The top of a small folding table on a camp chair needs its board. It sits in a groove all round a metal frame. Datum: the frame's front corner on the hinge side, with X rearward and Y outward.

The frame's outer outline runs through (0, 0), (0, 248), (183, 248), (354.4, 175) and (354.4, 0), with the three corners away from the hinge rounded to 45 mm. The groove is 5 mm high. Its bottom lies 1.5 mm inside that outline, and its lip ends 8 mm inside.

A plastic can holder drops in from above at (69, 170). Its body is 77 mm across, with a 20 mm wide slot for a mug's handle that reaches 52 mm from the centre, turned 12 degrees from X toward the hinge. Its hooks catch 4.6 mm below its flange.

Load 50 N; rain and spilt drink. 50,000 a year.

Groove and hooks both suit a 4 mm board: 1 mm to spare in the groove, 0.6 mm under the hooks. Outdoor plywood is light and stiff at that thickness. If a 100 mm wide strip carries the whole 50 N across the 232 mm between lips, it sees 50 x 232 / 4 = 2.9 N·m, or 11 MPa, a small part of what plywood bears along its face grain. The face grain must therefore run outward from the hinge, along Y: across it, thin three-ply bears only about a sixth as much.

The outline is set 2.5 mm inside the frame's. That leaves 1 mm of play to the groove's bottom, for swelling and for the bent frame's tolerance, and the lip still covers 5.5 mm of edge. The corners follow at 42.5 mm radius.

The opening for the can holder is 0.2 mm larger all round than its body, handle slot included.

A router cuts outline and opening in one setting. Cut edges are where plywood drinks water, so the paint goes on after routing and seals them too.

CAD program (FreeCAD, mm):

```python
"""Table board."""

from math import radians, tan

import FreeCAD as App
import Part
from FreeCAD import Vector

TUBE = 25
DEPTH = 415
PLAY = 0.2
SNUG = 0.1
WASHER = 1.6
SPACERS = {"Spacer": 10, "Long spacer": 15}
SPACER, LONG_SPACER = SPACERS.values()
BAR_T = 3
LINK_Y = TUBE / 2 + WASHER + 0.5  # from the axis of a chair leg to the folding link beside it
TABLE_Y = LINK_Y + BAR_T + SPACER + PLAY
TABLE_L = DEPTH - LINK_Y - BAR_T - LONG_SPACER - PLAY - TABLE_Y
TABLE_W, TABLE_NOSE, TABLE_SLANT, TABLE_R = 248, 183, 23, 45
RIM_WEB, RIM_WALL = 1.5, 1.2  # the frame's wall behind the groove, and the lip's thickness
BOARD_T, BOARD_PLAY = 4, 1
GROOVE_Z = -RIM_WALL - BOARD_PLAY - BOARD_T
BOARD_Z = GROOVE_Z + SNUG + BOARD_T
CUP_AT = (69, 170)
CUP_D = 77
NOTCH_W = 20
NOTCH_L = 52
NOTCH_ANGLE = -12


def table_corners(inset):
    """The table's outline, set in from the rim's outer face."""
    slant, rear = radians(TABLE_SLANT), TABLE_L - inset
    nose, out = TABLE_NOSE - inset * tan(slant / 2), TABLE_W - inset
    return [(inset, inset), (inset, out), (nose, out), (rear, out - (rear - nose) * tan(slant)), (rear, inset)]


def cup_cutter(grow):
    cup = Part.makeCylinder(CUP_D / 2 + grow, BOARD_T)
    r = NOTCH_W / 2 + grow
    end = NOTCH_L - NOTCH_W / 2
    sides = Part.makePolygon([Vector(end, r, 0), Vector(0, r, 0), Vector(0, -r, 0), Vector(end, -r, 0)])
    tip = Part.Arc(Vector(end, -r, 0), Vector(end + r, 0, 0), Vector(end, r, 0)).toShape()
    notch = Part.Face(Part.Wire(sides.Edges + [tip])).extrude(Vector(0, 0, BOARD_T))
    cutter = cup.fuse(notch).removeSplitter()
    cutter.Placement = App.Placement(
        Vector(*CUP_AT, BOARD_Z - BOARD_T), App.Rotation(Vector(0, 0, 1), NOTCH_ANGLE)
    )
    return cutter


inset = RIM_WEB + BOARD_PLAY
points = [Vector(x, y, BOARD_Z - BOARD_T) for x, y in table_corners(inset)]
board = Part.Face(Part.makePolygon(points + points[:1])).extrude(Vector(0, 0, BOARD_T))
corners = [e for e in board.Edges if e.BoundBox.ZLength > BOARD_T / 2 and e.BoundBox.YMin > inset + 1]
board = board.makeFillet(TABLE_R - inset, corners)
board = board.cut(cup_cutter(PLAY)).removeSplitter()

result = board
Part.show(result)
```
